- Job: keep dust and splashes out between a metal housing and its plastic cap, to IP54.
- Datum: where the joint's axis crosses the housing's flat end face; x points up the face's 25° slope.
- Housing lip, on the inside: an ellipse of 130.5 by 119 mm, long in x, centred at x 1.0.
- Cap rim, on the outside: an ellipse of 137.9 by 125 mm, centred at x 0.6.
- With the cap screwed down, 1.3 mm is left between rim and face, give or take moulding error.
- Four M3 screws close the cap, and the rim must not bow between them.
- It is opened for service now and then. 3,000 are needed a year.

The rim is plastic and has only four screws, so the seal must be soft. A rubber cord would push the rim away between them. Closed-cell foam yields easily and does not soak up water.

I take 2 mm sheet. Pressed to 1.3 mm it is squeezed by 35%, which leaves 0.7 mm to follow a rim that is not quite flat.

The outside follows the cap's rim and the hole follows the lip with 0.05 mm of room all round, so the lip places the gasket. As the two ellipses are not concentric, the band is about 3 mm wide at the sides and 4 mm at the low end. A flat ring of one thickness is cut on a steel-rule die.

CAD program (CadQuery, mm):

```python
"""Large cap gasket."""

import math
import cadquery as cq

LEAD_IN = 0.5

d = 125
r = d / 2
slant = math.radians(25)
cap_wall = 2.5
cap_lean = 0.5  # how far the cap's lip stays inside the cap's rim, for the lean of its wall and for play

GASKET_THICK, GASKET_GAP = 2, 1.3  # closed-cell foam
CAP_LIP = 3.5


def cap_lip(grow=0):
    """The lip's outline in the slanted face. It stands square to that face, and so lies off centre to fit the upright cap."""
    top, across = CAP_LIP - LEAD_IN, r - cap_wall - cap_lean + grow
    return (
        cq.Workplane("XY")
        .center((top + GASKET_GAP) / 2 * math.tan(slant), 0)
        .ellipse((across - (top - GASKET_GAP) / 2 * math.sin(slant)) / math.cos(slant), across)
    )


stretch = 1 / math.cos(slant)
result = (
    cq.Workplane("XY")
    .center(GASKET_GAP * math.tan(slant), 0)
    .ellipse(r * stretch, r)
    .extrude(GASKET_THICK)
    .cut(cap_lip(0.05).extrude(GASKET_THICK))
)
```
